- Four of these carry a heated plate on a steel frame, under its levelling screws; 600 a year.
- Frame: steel bar at about 40 °C, with a round seat 10 mm in diameter and 2 mm deep in its top face.
- Levelling screw: M6 set screw in the plate, with a flat tip 4 mm across, at plate temperature, up to 100 °C. At its middle setting the tip stands 6 mm above the bar's top face.
- Load: 265 N from the hold-down beside it, 12 N of the plate's weight, and up to 50 N from a hand.
- The height must not creep, as it sets a coating gap.
- As little heat as possible may pass into the frame.
- The post must drop in by hand and needs no fixing, as the plate holds it down.

The post has to be stiff and insulating at 100 °C. All the load comes through the screw's tip: 327 N on 12.6 mm² is 26 MPa. PEEK stands that when hot, where common plastics would creep.

It also blocks heat. With 0.25 W/(m·K), 77 mm² and 8 mm of length, 60 K drives only 0.14 W through a post. A steel post would pass about 29 W.

The shape is a plain cylinder, turned and parted from rod, then faced to length. It is 9.9 mm in diameter, so it drops into the 10 mm seat. Its 8 mm length is the 2 mm in the seat and the 6 mm up to the screw. Both ends have a 0.3 mm chamfer, which keeps burrs from lifting the post off its seat.

CAD program (FreeCAD, mm):

```python
"""Bed post."""

import FreeCAD as App
import Part
from FreeCAD import Vector

CAB_H = 160
WALL = 2
FOOT_H = 20
BASE_T = 12
SUPPORT_H = 125
BEARER_H = 16
BED_GAP = 2
POST_D = 10
POST_SEAT = 2
JACK_PROUD = 1
DECK_Z = FOOT_H + CAB_H
FRAME_Z = FOOT_H + WALL + BASE_T
BEARER_TOP = FRAME_Z + SUPPORT_H + BEARER_H
POST_Z = BEARER_TOP - POST_SEAT
POST_L, POST_BREAK = DECK_Z + BED_GAP - JACK_PROUD - POST_Z, 0.3

post = Part.makeCylinder((POST_D - 0.1) / 2, POST_L, Vector(0, 0, 0))
rims = [e for e in post.Edges if isinstance(e.Curve, Part.Circle)]
post = post.makeChamfer(POST_BREAK, rims)

result = post
Part.show(result)
```
